A rocking plate switches one motor lead between ground and supply in a car's window switch. A sprung plunger on a tilting cap moves it and must be centred by it. x = 0 lies under the cap's pivot, z = 0 is the floor (mm).

- Cap pivot: z = 16.7, tilting 13° each way. Plunger nose: radius 0.7, centre at z = 4.5 at rest; it presses with 3.7 N, rising to 5.6 N.
- Fulcrum: x = 1.6, z = 4.0, on a fork with a 4 wide gap. Its prongs are 1 wide, 0.6 thick and 1.7 high, and lean 25° toward x = 0.
- Fixed contacts, crowns up: ground at x = -6, z = 4.1; supply at x = 10.8, z = 6.3.
- Moving contacts are rivets with heads 0.8 high and 1.2 shanks.
- At rest it lies on ground. Open gaps are at least 0.6.
- The next plate's middle line is 7 away.
- It carries 10 A. Eight a switch make 800,000 a year.

The plate is a conductor, a seesaw and the plunger's track at once. I stamp it from 0.6 mm brass, 3.6 mm wide, bend it three times and silver plate it.

Its valley lies at x = 0, on the ground side of the fulcrum, so the resting plunger shuts the ground contact. The plate turns about a point some 1.2 mm from the valley, which gives an estimated 3.7 × 1.2 / 7.2 = 0.6 N there. The wings rise at 28° and 35°. A tilted cap squeezes its springs on them and is driven back.

Past the fulcrum the plunger tips the plate by 6°, which opens 7.6 × sin 6° = 0.8 mm at ground; at rest the supply gap is 1.0 mm. The supply end is bent to lie level once tipped, so that its contact meets squarely.

Lugs 5.8 mm across embrace the fork's prongs and stop the plate sliding. The worst bending, about 10 N mm on the ground wing, gives 46 MPa.

The part in OpenSCAD (millimetres):

```openscad
// Contact plate, lying on ground; here z = 0 is 2.3 below the floor.

$fn = 96;

SIDE_PLAY = 0.2;
// strip; slack of what is staked
T = 0.6;
BEND_R = 0.6;
CORNER = 0.3;
SLACK = 0.1;
BAR_W = 3.6;
// copper bars, T thick too, that carry the fixed contacts: from the pivot, underside
GROUND_X = 6;
GROUND_Z = 5;
SUPPLY_X = 10.8;
SUPPLY_Z = 7.2;
RIVET_D = 1.2;
TIP_D = 2.8;
TIP_H = 0.8;
FULCRUM_X = 1.6;
FULCRUM_Z = 6.3;
WORK_SLOPE = 35;
REST_SLOPE = 28;
TIP_OVER = 6;
LUG_W = 0.9;
LUG_SPAN = 5.8;
LUG_PLAY = 0.2;
FORK_LEAN = 25;
NOSE_R = 0.7;

EPS = 0.01;
REACH = 15; // beyond the plate's ends, from the fulcrum

HOLE_D = RIVET_D + SLACK;
NOSE_Z = FULCRUM_Z - FULCRUM_X * tan(WORK_SLOPE) + (T + NOSE_R) / cos(WORK_SLOPE);

// Ends of the wings, on the middle line; the working one as it lies once tipped
REST_END = [-GROUND_X - TIP_D / 2 - SIDE_PLAY, GROUND_Z + 1.5 * T + 2 * TIP_H];
WORK_END = [SUPPLY_X + BAR_W / 2, SUPPLY_Z + 1.5 * T + 2 * TIP_H];

// A turn about the cross axis; a positive angle lowers the +x side.
function turned(p, angle) =
    [p.x * cos(angle) + p.y * sin(angle), p.y * cos(angle) - p.x * sin(angle)];

function at_rest(p) =
    let (fulcrum = [FULCRUM_X, FULCRUM_Z])
    fulcrum + turned(p - fulcrum, -TIP_OVER);

module at_rest() {
    translate([FULCRUM_X, 0, FULCRUM_Z])
        rotate([0, -TIP_OVER, 0])
            translate([-FULCRUM_X, 0, -FULCRUM_Z])
                children();
}

function normal(heading) = [-sin(heading), cos(heading)];

function reversed(list) = [for (i = [len(list) - 1 : -1 : 0]) list[i]];

// One face of a bent strip, at this offset from its middle line.
function face(path, offset) =
    let (
        last = len(path) - 1,
        headings = [for (i = [0 : last - 1])
            let (run = path[i + 1] - path[i]) atan2(run.y, run.x)]
    )
    [
        path[0] + offset * normal(headings[0]),
        for (i = [1 : last - 1])
            let (
                a = headings[i - 1],
                b = headings[i],
                r = sign(b - a) * (BEND_R + T / 2),
                centre = path[i] + r * (normal(a) + normal(b)) / (1 + cos(b - a)),
                steps = ceil(abs(b - a) * $fn / 360)
            )
            for (k = [0 : steps])
                centre + (offset - r) * normal(a + (b - a) * k / steps),
        path[last] + offset * normal(headings[last - 1])
    ];

// A strip bent along its middle line.
module bent(path, width) {
    rotate([90, 0, 0])
        linear_extrude(width, center = true)
            polygon(concat(face(path, T / 2), reversed(face(path, -T / 2))));
}

// A stamped outline from rectangles x0, y0, x1, y1.
module plan(rectangles) {
    offset(r = CORNER) offset(delta = -CORNER)
        offset(r = -CORNER) offset(delta = CORNER)
            for (r = rectangles)
                translate([r[0], r[1]])
                    square([r[2] - r[0], r[3] - r[1]]);
}

// Four lugs embrace prongs that stand this angle off square, from the fulcrum at x = 0; the sloping plate hangs on the upper two.
function lugs(angle) =
    let (notch = T / cos(angle) + T * tan(angle))
    [for (x = [-LUG_PLAY - LUG_W, notch]) [x, -LUG_SPAN / 2, x + LUG_W, LUG_SPAN / 2]];

// Rest wing, valley and working wing; the working wing lies level once the plate has tipped.
function plate_path() =
    let (
        valley = [0, NOSE_Z] + turned(
            [0, -(NOSE_R + T / 2) / cos((REST_SLOPE + WORK_SLOPE) / 2)],
            (REST_SLOPE - WORK_SLOPE) / 2),
        rest = REST_END.y,
        work = WORK_END.y,
        tipped = WORK_SLOPE - TIP_OVER,
        knee = FULCRUM_X + (work - FULCRUM_Z - T / 2 / cos(tipped)) / tan(tipped)
    )
    [
        REST_END,
        [valley.x - (rest - valley.y) / tan(REST_SLOPE), rest],
        valley,
        at_rest([knee, work]),
        at_rest(WORK_END)
    ];

PLATE_LUGS = lugs(WORK_SLOPE - FORK_LEAN);

// The strip's width with the lugs, seen square to the working wing.
module plate_outline() {
    lower = PLATE_LUGS[0];
    upper = PLATE_LUGS[1];
    plan([[lower[0], -BAR_W / 2, upper[2] + 2 * CORNER + SLACK, BAR_W / 2], lower, upper]);
    square([2 * REACH, BAR_W], center = true);
}

// What rounds off the two corners of a wing that ends at x = 0.
module end_corners() {
    linear_extrude(4 * T, center = true)
        for (side = [0, 1])
            mirror([0, side])
                translate([-CORNER, BAR_W / 2 - CORNER])
                    difference() {
                        square(CORNER + EPS);
                        circle(CORNER);
                    }
}

module tip_hole() {
    cylinder(d = HOLE_D, h = 4 * T, center = true);
}

module plate() {
    difference() {
        intersection() {
            bent(plate_path(), 2 * LUG_SPAN);
            translate([FULCRUM_X, 0, FULCRUM_Z])
                rotate([0, -WORK_SLOPE, 0])
                    linear_extrude(2 * REACH, center = true)
                        plate_outline();
        }

        translate([REST_END.x, 0, REST_END.y])
            mirror([1, 0, 0])
                end_corners();
        translate([-GROUND_X, 0, GROUND_Z + T + 2 * TIP_H])
            tip_hole();

        at_rest() {
            translate([WORK_END.x, 0, WORK_END.y])
                end_corners();
            translate([SUPPLY_X, 0, SUPPLY_Z + T + 2 * TIP_H])
                tip_hole();
        }
    }
}

plate();
```
